A rider's seat on a field robot needs a stand on top of a wheel module. From the centre of the module's flat top, four M8 threads lie 22 mm to each side and 126 mm fore and aft. The seat's base must sit 59 mm higher. It has four M8 threads, 30 mm to each side, at 25 mm forward and 70 mm rearward of the same centre, and its bolts go in from below. The rider weighs up to 100 kg; count 2 kN for jolts, shared by the two rows of seat bolts. Mud and rain reach the stand. Each year 40 stands are needed.

A raised deck with a foot at each end is a hat section, so one folded piece does the job without welding. I use 5 mm S235, laser-cut, folded with 5 mm inside radii and powder coated.

The deck is 120 mm wide with 190 mm of flat. That takes both rows of seat bolts and leaves the ends open for the feet. Taking the deck as a beam on its two walls, 200 mm apart, with 1 kN at each bolt row, the front row sees 58 N m. Less two 9 mm holes, the section there is 102 × 5² / 6 = 425 mm³, so the stress is 137 MPa against a yield of 235.

The underside stands 54 mm above the module, which is ample for the heads of the seat bolts. The seat goes on at the bench. The feet then reach 139 mm fore and aft, outside the seat bolts, and four bolts hold the unit down.

The part in build123d (millimetres):

```python
"""Seat frame."""

from math import acos, sin, tan
from build123d import *

PLATE = 5
PLATE_R = 5
CLEAR = {3: 3.4, 4: 4.5, 5: 5.5, 6: 6.6, 8: 9, 10: 11, 12: 13.5, 16: 16.3}
DECK_BOLT_X = 22
DECK_BOLT_Y = (-126, -42, 42, 126)
SEAT_RISE, SEAT_BOLT_X, SEAT_BOLT_Y = 59, 30, (-25, 70)


def rounded(*corners):
    """A face from corners (x, y), or (x, y, radius) where they are rounded."""
    runs = []
    for k, corner in enumerate(corners):
        here, before, after = (Vector(*corners[(k + i) % len(corners)][:2]) for i in (0, -1, 1))
        if len(corner) == 2:
            runs.append([here])
            continue
        a, b = (before - here).normalized(), (after - here).normalized()
        half = acos(a.dot(b)) / 2
        run = corner[2] / tan(half)
        runs.append([here + a * run, here + (a + b).normalized() * corner[2] * (1 / sin(half) - 1), here + b * run])
    edges = []
    for run, following in zip(runs, runs[1:] + runs[:1]):
        if len(run) == 3:
            edges.append(Edge.make_three_point_arc(*run))
        if (run[-1] - following[0]).length > 1e-6:
            edges.append(Edge.make_line(run[-1], following[0]))
    return Face(Wire(edges))


def both_sides(*corners):
    """A face that is symmetric about its y axis, from the corners of its right half."""
    return rounded(*corners, *[(-c[0], *c[1:]) for c in reversed(corners)])


def bend(plane, a, b, angle, t=PLATE, r=PLATE_R):
    """Adds a bend to the sheet on plane, which lies left of the edge a-b. Gives the plane of the next leg: x along the edge from its middle, y away from it."""
    a, b = plane.from_local_coords(a), plane.from_local_coords(b)
    edge = Plane((a + b) / 2, x_dir=a - b, z_dir=plane.z_dir)
    centre = r + t if angle > 0 else -r
    cut_edge = Face.make_rect((a - b).length, t, Plane(edge.origin + edge.z_dir * t / 2, x_dir=edge.x_dir, z_dir=edge.y_dir))
    revolve(cut_edge, Axis(edge.origin + edge.z_dir * centre, edge.x_dir if angle > 0 else -edge.x_dir), abs(angle))
    return Plane(edge.location * Pos(0, 0, centre) * Rot(angle, 0, 0) * Pos(0, 0, -centre))


def leg(half, length, r=0):
    """The outline of a plain leg of sheet, with its free corners rounded."""
    return both_sides((half, 0), (half, length, r) if r else (half, length))


def mirrored(x, *ys):
    return [(i * x, y) for y in ys for i in (-1, 1)]


CUT = Mode.SUBTRACT
BEND = PLATE + PLATE_R
SEAT_BOLTS = mirrored(SEAT_BOLT_X, *SEAT_BOLT_Y)

half, deck = 60, DECK_BOLT_Y[-1] - 31
wall, top = SEAT_RISE - 2 * BEND, Plane.XY.offset(SEAT_RISE - PLATE)
with BuildPart() as hat:
    with BuildSketch(top):
        Rectangle(2 * half, 2 * deck)
        with Locations(*SEAT_BOLTS):
            Circle(CLEAR[8] / 2, mode=CUT)
    extrude(amount=PLATE)
    for s in (1, -1):
        side = bend(top, (s * half, s * deck), (-s * half, s * deck), -90)
        with BuildSketch(side):
            add(leg(half, wall))
        extrude(amount=PLATE)
        foot = bend(side, (half, wall), (-half, wall), 90)
        with BuildSketch(foot):
            add(leg(half, 29, 8))
            with Locations(*mirrored(DECK_BOLT_X, DECK_BOLT_Y[-1] - deck - BEND - PLATE_R)):
                Circle(CLEAR[8] / 2, mode=CUT)
        extrude(amount=PLATE)

result = hat.part
```
